A vegetable press pushes its dice up into a clear container that sits mouth down on the arm, must hold at least 250 ml, and is marked in quarters of that for reading when upturned. With heights from the seat's floor and angles from the arm's long axis, the seat is 85 mm across, or 88.6 mm from −133° to −57° and opposite, round a collar 75.8 mm across and 2.5 mm high; two opposite ledges, from −146° to −133° and from 34° to 47°, have their undersides at 2.8 mm, above pockets that reach 89 mm across; and a bump of 5 mm radius at −140°, with its twin opposite, reaches in to 87.2 mm across. The container must drop in, lock with a short twist and survive a dishwasher's top rack; 83 mm of height is free above the seat, and 200,000 are needed a year.

Seeing the dice calls for a clear plastic, and SAN is clear, stiff and easily moulded. The cup is a single injection moulding with 2 mm walls, 67.5 mm high. It narrows from 81 to 78 mm across, which gives the draft. Inside, π × 37.75² × 65.5 is 293 ml, or 289 after the rounded corner and the sunk floor.

The 77 mm bore clears the collar by 0.6 mm a side. A thicker band, 5 mm high, stiffens the mouth. Two lugs reach 88 mm across and are 2.5 mm high, so they slide under the ledges with 0.3 mm of play; their ends are chamfered to lead in. Each has a shallow notch for the bump, and the mouth springs slightly oval as it clicks home.

The floor is sunk 1 mm in the middle, so the gate mark, 0.3 mm high, stays clear of the table. Four short matt ticks, 0.8 mm wide, mark the quarters. Grooves 0.2 mm deep would be undercuts: the cavity draws off past the cup's floor, and with only 1.3° of draft the wall beyond each groove would stand about 0.19 mm in its way. So the ticks are spark-eroded into the polished cavity to about 1 µm Ra, which that draft releases. The program gives each a face of its own on the smooth wall, to show the toolmaker where to erode.

The part in CadQuery (millimetres):

```python
"""Cup."""

import math
import cadquery as cq

CUP_R, CUP_TOP_R, CUP_H, CUP_WALL, CUP_CORNER = 40.5, 39, 67.5, 2, 8
STAND_R, FLOOR_SUNK, CUP_RING, GATE_R, GATE_H = 30, 1, (10, 0.6), 1.5, 0.3
BEAD_R, BEAD_H = 41.5, 5
LUG_R, LUG_H, LUG_FROM, LUG_ARC = 44, 2.5, -146, 42
LUG_LEAD = 1
DETENT_AT, DETENT_R, DETENT_BITE = -140, 5, 0.4
SCALE_AT, SCALE_ML, TICK_ARC, TICK_W = -26, [250 * k / 4 for k in (1, 2, 3, 4)], 9, 0.8


def sectors(inner, outer, start, arc, height):
    """Two opposite pieces of a ring."""
    piece = (
        cq.Workplane("XZ")
        .moveTo(inner, 0)
        .rect(outer - inner, height, centered=False)
        .revolve(arc, (0, 0, 0), (0, 1, 0))
        .rotate((0, 0, 0), (0, 0, 1), start)
    )
    return piece.union(piece.rotate((0, 0, 0), (0, 0, 1), 180))


def detents():
    """The centres of the arm's two shallow bumps, which lie under its ledges. The cup's mouth springs oval to pass them, and they click into notches in its lugs."""
    return cq.Workplane("XY").polarArray(LUG_R + DETENT_R - DETENT_BITE, DETENT_AT, 360, 2)


def cup_hull(inset):
    top = CUP_H - inset
    half = (
        cq.Sketch()
        .polygon([(0, 0), (CUP_R - inset, 0), (CUP_TOP_R - inset, top), (STAND_R, top), (STAND_R - 4 * FLOOR_SUNK, top - FLOOR_SUNK), (0, top - FLOOR_SUNK), (0, 0)])
        .vertices(cq.selectors.NearestToPointSelector((CUP_TOP_R - inset, top, 0)))
        .fillet(CUP_CORNER - inset)
    )
    return cq.Workplane("XZ").placeSketch(half).revolve(360, (0, 0, 0), (0, 1, 0))


def level(ml):
    """How far from the mouth so much stands in the upturned cup."""
    narrow, slope = CUP_TOP_R - CUP_WALL, (CUP_R - CUP_TOP_R) / (CUP_H - CUP_WALL)
    lost = 2 * math.pi * narrow * (1 - math.pi / 4) * (CUP_CORNER - CUP_WALL) ** 2 + math.pi * STAND_R**2 * FLOOR_SUNK
    radius = (narrow**3 + 3 * slope * (1000 * ml + lost) / math.pi) ** (1 / 3)
    return CUP_H - CUP_WALL - (radius - narrow) / slope


def make_cup():
    lugs = (
        sectors(CUP_R - 1, LUG_R, LUG_FROM, LUG_ARC, LUG_H)
        .edges("%LINE and >Z")
        .chamfer(LUG_LEAD)
        .cut(detents().circle(DETENT_R + 0.1).extrude(LUG_H))
    )
    bead = (
        cq.Workplane(obj=cq.Solid.makeCone(BEAD_R, BEAD_R - 0.1, BEAD_H))
        .faces(">Z")
        .edges()
        .chamfer(0.8)
    )
    floor = CUP_H - FLOOR_SUNK
    ring = cq.Workplane("XZ").moveTo(CUP_RING[0], floor).circle(CUP_RING[1]).revolve(360, (0, 0, 0), (0, 1, 0))
    gate = cq.Workplane("XY", origin=(0, 0, floor)).circle(GATE_R).extrude(GATE_H)  # the gate mark
    scale = (
        cq.Workplane("XZ")
        .pushPoints([(CUP_R - (CUP_R - CUP_TOP_R) * z / CUP_H, z) for z in map(level, SCALE_ML)])
        .rect(CUP_WALL, TICK_W)
        .revolve(TICK_ARC, (0, 0, 0), (0, 1, 0))
        .rotate((0, 0, 0), (0, 0, 1), SCALE_AT)
    )
    cup = (
        cup_hull(0)
        .union(bead)
        .union(lugs)
        .cut(cup_hull(CUP_WALL))
        .union(ring)
        .union(gate)
    )
    return cup.union(cup.intersect(scale), clean=False)  # the ticks are matt faces on the wall, without depth


result = make_cup()
```
